- Keeps a turning handlebar stem upright and in the deck of a practice scooter; feet and shins touch it.
- Heights from the floor, on the stem's axis; the crossbar runs along y.
- Stem: 31.75 mm anodised tube, ±0.13 mm. Its lower end is guided at z = 17.
- Boss below: flat seat at z = 38, 74 mm across. Its mouth is 41.1 mm across at z = 32.4 and widens upward 4° a side. M5 threads at y = ±29.5 start at the seat and are 9.5 mm deep.
- Cross pin through the stem: top flat at z = 31.9, ends sweeping a 39.1 mm circle. It may lift 0.3 to 1 mm before this part stops it.
- Foam round it: top at z = 40, hole 74.2 mm.
- Loads at z = 599: 200 N fore and aft, 500 N up.
- Greased, dusty. 30,000 a year.

One moulding in PA6-GF30 can be bearing, stop and cap. The bearing land lies at z = 52 to 55, so the push puts 200 × 582 / 36.5 = 3.2 kN on it. A taller cover would lower that but give shins more to hit, so I stop at z = 56.

The bore is 32.1 mm: 0.35 mm of play for the scatter of tube and moulding. Only 3 mm of it is straight; below, it opens with draft.

The hub's tapered spigot centres the cover in the boss without play. Its unbroken end face at z = 32.4 stops the pin after 0.5 mm. The cover seats on the boss first, so tight screws cannot lock the swivel.

Hub and screw ears are about 4.5 mm thick, the dome 3 mm, with ten ribs underneath and two ties from the hub to each ear. Notches 11 mm wide let the screw heads and key in from above. The ears have a thin margin under the push and need testing.

The model, in FreeCAD:

```python
"""Joint cover. The thick hub is the upper bearing, the spigot that centres it, and the unbroken track for the pin."""

from math import asin, cos, radians, sin, sqrt, tan
import FreeCAD as App
import Part
from FreeCAD import Vector

WALL, RIB, DRAFT, EDGE, CORNER_R = 3, 1.8, 0.6, 1, 0.8
SCREW_CLEAR = 5.5
STEM_D = 31.75
RUN_PLAY = 0.35
END_PLAY = 0.5
HUB_WALL = 4.5
BEARING_L = 3
SPIGOT_TAPER = 4
BEARING_R = (STEM_D + RUN_PLAY) / 2
SPIGOT_R = BEARING_R + HUB_WALL  # at the tip of the taper that centres the cover without play
PIN_D = 10
PIN_FLAT = 1.5
PIN_HOLE = 10.2
PIN_HOLE_Z = 28.5
PIN_Z = PIN_HOLE_Z - (PIN_HOLE - PIN_D) / 2  # a screw in the stem's foot draws the pin down onto the bottom of the stem's holes
THRUST_Z = PIN_Z + PIN_D / 2 - PIN_FLAT + END_PLAY
BOSS_TOP = 38
COVER_R, COVER_RIM_Z, COVER_TOP, LIP_R, CROWN_R, CROWN_Z, DOME_R = 36.5, 43.5, 56, 19, 22, 55, 36
COVER_SCREW_Y, EAR_TOP, NOTCH_W, NOTCH_FLARE, NOTCH_EDGE_R = 29.5, 42.5, 11, 2, 0.5
COVER_RIBS, NOTCH_WALL, TIE_X = 12, 1.5, 5.5
HUB_R = SPIGOT_R + (BOSS_TOP - THRUST_Z) * tan(radians(SPIGOT_TAPER))
ORIGIN, AXIS = Vector(0, 0, 0), Vector(0, 0, 1)


def lean(height, angle=DRAFT):
    """How far a drafted wall leans over its height."""
    return height * tan(radians(angle))


def teardrop(nose_r, tail_r, length, z):
    """A round nose about the origin and a smaller round tail toward -X, joined by straight flanks."""
    flank = asin((nose_r - tail_r) / length)
    nose_x, nose_y = -nose_r * sin(flank), nose_r * cos(flank)
    tail_x, tail_y = -length - tail_r * sin(flank), tail_r * cos(flank)
    nose_start, nose_end = Vector(nose_x, -nose_y, z), Vector(nose_x, nose_y, z)
    tail_start, tail_end = Vector(tail_x, tail_y, z), Vector(tail_x, -tail_y, z)
    return Part.Wire([
        Part.Arc(nose_start, Vector(nose_r, 0, z), nose_end).toShape(),
        Part.LineSegment(nose_end, tail_start).toShape(),
        Part.Arc(tail_start, Vector(-length - tail_r, 0, z), tail_end).toShape(),
        Part.LineSegment(tail_end, nose_start).toShape(),
    ])


def cover_notches(width, floor):
    """The two screw notches, which flare out to the rim, down to their floor."""
    outlines = [
        teardrop(r + NOTCH_FLARE, r, NOTCH_W, z)
        for r, z in ((width / 2, floor), (width / 2 + lean(COVER_TOP - floor), COVER_TOP))
    ]
    notch = Part.makeLoft(outlines, True, True).translated(Vector(COVER_SCREW_Y + NOTCH_W, 0, 0))
    return notch.rotated(ORIGIN, AXIS, 90).fuse(notch.rotated(ORIGIN, AXIS, -90))


def domed_ring(profile):
    """A ring from (radius, z) points, with the dome's arc between the first two and straight sides after that."""
    points = [Vector(r, 0, z) for r, z in profile]
    rim, crown = points[:2]
    chord = crown - rim
    bulge = Vector(chord.z, 0, -chord.x).normalize() * (DOME_R - sqrt(DOME_R**2 - (chord.Length / 2) ** 2))
    dome = Part.Arc(rim, (rim + crown) * 0.5 + bulge, crown).toShape()
    sides = Part.makePolygon(points[1:] + [rim])
    return Part.Face(Part.Wire([dome] + sides.Edges)).revolve(ORIGIN, AXIS, 360)


rim_r, roof, land = COVER_R - WALL, CROWN_Z - WALL, COVER_TOP - EDGE - BEARING_L
ribs = [360 * k / COVER_RIBS for k in range(COVER_RIBS // 2) if 4 * k != COVER_RIBS]


def drafted_wall(x, top_width, half_length):
    """A wall along Y from the roof down to the boss, thinner toward the bottom."""
    top = top_width / 2
    bottom = top - lean(roof - BOSS_TOP)
    corners = [(x - bottom, BOSS_TOP), (x + bottom, BOSS_TOP), (x + top, roof), (x - top, roof), (x - bottom, BOSS_TOP)]
    outline = Part.makePolygon([Vector(px, -half_length, pz) for px, pz in corners])
    return Part.Face(outline).extrude(Vector(0, 2 * half_length, 0))


# coring between hub, rim, ribs and ears
room = domed_ring([
    (rim_r - lean(EAR_TOP - BOSS_TOP), EAR_TOP),
    (HUB_R + lean(roof - BOSS_TOP), roof),
    (HUB_R, BOSS_TOP),
    (rim_r, BOSS_TOP),
])
room = room.makeFillet(CORNER_R, [e for e in room.Edges if e.isClosed() and e.CenterOfMass.z > BOSS_TOP + 1])
room = room.cut(cover_notches(NOTCH_W + 2 * NOTCH_WALL, BOSS_TOP))
rib = drafted_wall(0, RIB + 2 * lean(roof - BOSS_TOP), COVER_R).rotated(ORIGIN, AXIS, 90)
for angle in ribs:
    room = room.cut(rib.rotated(ORIGIN, AXIS, angle))
for x in (TIE_X, -TIE_X):  # tie the ears to the hub
    room = room.cut(drafted_wall(x, WALL, COVER_SCREW_Y))

cover = domed_ring([
    (COVER_R, COVER_RIM_Z),
    (CROWN_R, CROWN_Z),
    (LIP_R, COVER_TOP),
    (BEARING_R + EDGE, COVER_TOP),
    (BEARING_R, COVER_TOP - EDGE),
    (BEARING_R, land),
    (BEARING_R + lean(land - THRUST_Z), THRUST_Z),
    (SPIGOT_R - EDGE, THRUST_Z),
    (SPIGOT_R + lean(EDGE, SPIGOT_TAPER), THRUST_Z + EDGE),
    (HUB_R, BOSS_TOP),
    (COVER_R + lean(COVER_RIM_Z - BOSS_TOP), BOSS_TOP),
])
cover = cover.cut(cover_notches(NOTCH_W, EAR_TOP))
notch_edges = [
    e
    for f in cover.Faces
    if isinstance(f.Surface, Part.SurfaceOfRevolution)
    for e in f.Edges
    if not isinstance(e.Curve, Part.Circle)
]
cover = cover.makeFillet(NOTCH_EDGE_R, notch_edges)
cover = cover.cut(room)
for y in (COVER_SCREW_Y, -COVER_SCREW_Y):
    cover = cover.cut(Part.makeCylinder(SCREW_CLEAR / 2, EAR_TOP - BOSS_TOP, Vector(0, y, BOSS_TOP)))

result = cover
Part.show(result)
```
